Along each side of a transport robot a rounded rail carries on the rim of the front and rear covers, under the deck's edge and above a status light; people grip it and lean on it. With x from the robot's centreline, y rightward from the side's middle as seen from outside and z from the floor, the covers end at y ±211 with a rim from z 381 to 413, 297 out, rounded to 23 at the top and to 5 at the lower edge; the frame plate's face is at x 209, with M5 threads at y ±140, z 368 and a cable hole at y 0, z 388, and the deck's underside is at z 414. A light bracket 3 mm thick tops out at z 380.5 at x 275 to 278, a cross bar fills y 192 to 222 on the left side and −222 to −192 on the right, out to x 240, and a 25 mm deck port lies over x 250 at y 123 on the right; 100 rails are made a year.

The rail must match the covers' outline and still be cheap at this volume, so it is folded from 1.2 mm DC01. Rolling or pressing tools aren't worth it: the round edge, 21.8 inside, is pressed in four strokes on the brake. The lower bend is 3.8 inside, so 5 outside like the covers' edge. Folded 1.2 inside, like the bend at the frame plate, it would be only 2.4 outside, and the corner would stand 1.1 mm proud of the covers at both ends, where hands run along it.

It is 420.4 long, which leaves 0.8 to each cover. The top lies 1 mm under the deck. A flange turns down against the frame plate for two M5 screws, with a 12 mm hole for the light's cable.

The lower lip reaches in to x 272, over the light bracket and 0.5 above it. When someone leans on the rim, the lip comes down on the bracket and the thin sheet bends no further.

Both ends are notched 22 long, out to x 243, and there are port holes at y +123 and −123. Each side needs only one notch, and only the right one a port hole, but the same rail then fits left and right.

The model, in FreeCAD:

```python
"""Rim rail, drawn in its place on the robot's left side; the side's middle is at y = 43."""

import math

import FreeCAD as App
import Part
from FreeCAD import Vector

HEIGHT = 420
SEAM_F, SEAM_R = -168, 254  # where the covers meet the side panels
SEAM_GAP = 0.8
RIM_X, RIM_LOW, RIM_TOP, RIM_R = 297, 381, 413, 23
LIP = 5  # outside radius of the rim's lower edge, as on the covers
PORT = (-250, -80)
PORT_D = 25
SKIN_T = 1.2
BAY_Y = (SEAM_F + SEAM_R) / 2  # middle of the side bays
CLEAR = {3: 3.4, 4: 4.5, 5: 5.5, 6: 6.6, 8: 9, 10: 11}  # ISO 273 medium
INNER, PLATE_T = 204, 5  # inner face and thickness of the side plates
OUTER = INNER + PLATE_T
BAR_L = 480
RAIL_LOW, RAIL_LIP, RAIL_NOTCH, RAIL_SCREW_Z = 358, 272, 22, 368  # under a load the lip comes down on the light bracket
SIDE_SCREWS_Y = (BAY_Y - 140, BAY_Y + 140)
LEAD_Z = 388
LEAD_HOLE = 12


def rounded(points, radii):
    """A polygon with square corners, rounded; one radius for each."""
    corners = []
    for i, (p, r) in enumerate(zip(points, radii)):
        a = (points[i - 1] - p).normalize()
        b = (points[(i + 1) % len(points)] - p).normalize()
        corners.append((p + a * r, p + (a + b) * (r * (1 - math.sqrt(0.5))), p + b * r))
    edges = []
    for i, (start, middle, end) in enumerate(corners):
        if radii[i]:
            edges.append(Part.Arc(start, middle, end).toShape())
        edges.append(Part.LineSegment(end, corners[(i + 1) % len(corners)][0]).toShape())
    return Part.Face(Part.Wire(edges))


front, rear = SEAM_F + SEAM_GAP, SEAM_R - SEAM_GAP

# section of the folded sheet: along its outside, then back along its inside
section = [
    (RAIL_LIP, RIM_LOW, 0),
    (RIM_X, RIM_LOW, LIP),
    (RIM_X, RIM_TOP, RIM_R),
    (OUTER, RIM_TOP, 2 * SKIN_T),
    (OUTER, RAIL_LOW, 0),
    (OUTER + SKIN_T, RAIL_LOW, 0),
    (OUTER + SKIN_T, RIM_TOP - SKIN_T, SKIN_T),
    (RIM_X - SKIN_T, RIM_TOP - SKIN_T, RIM_R - SKIN_T),
    (RIM_X - SKIN_T, RIM_LOW + SKIN_T, LIP - SKIN_T),
    (RAIL_LIP, RIM_LOW + SKIN_T, 0),
]
profile = rounded([Vector(x, rear, z) for x, z, r in section], [r for x, z, r in section])
rail = profile.extrude(Vector(0, front - rear, 0))

cuts = []
for y in (front, rear):  # clears the deck bar, whichever way round it is fitted
    notch = rounded(
        [
            Vector(INNER, y - RAIL_NOTCH, RAIL_LOW),
            Vector(BAR_L / 2 + 3, y - RAIL_NOTCH, RAIL_LOW),
            Vector(BAR_L / 2 + 3, y + RAIL_NOTCH, RAIL_LOW),
            Vector(INNER, y + RAIL_NOTCH, RAIL_LOW),
        ],
        [3] * 4,
    )
    cuts.append(notch.extrude(Vector(0, 0, HEIGHT)))
for y in (PORT[1], 2 * BAY_Y - PORT[1]):
    cuts.append(Part.makeCylinder(PORT_D / 2, 5, Vector(-PORT[0], y, RIM_TOP - 3)))
for y in SIDE_SCREWS_Y:
    cuts.append(Part.makeCylinder(CLEAR[5] / 2, SKIN_T + 2, Vector(OUTER - 1, y, RAIL_SCREW_Z), Vector(1, 0, 0)))
cuts.append(Part.makeCylinder(LEAD_HOLE / 2, SKIN_T + 2, Vector(OUTER - 1, BAY_Y, LEAD_Z), Vector(1, 0, 0)))

result = rail.cut(cuts)
Part.show(result)
```
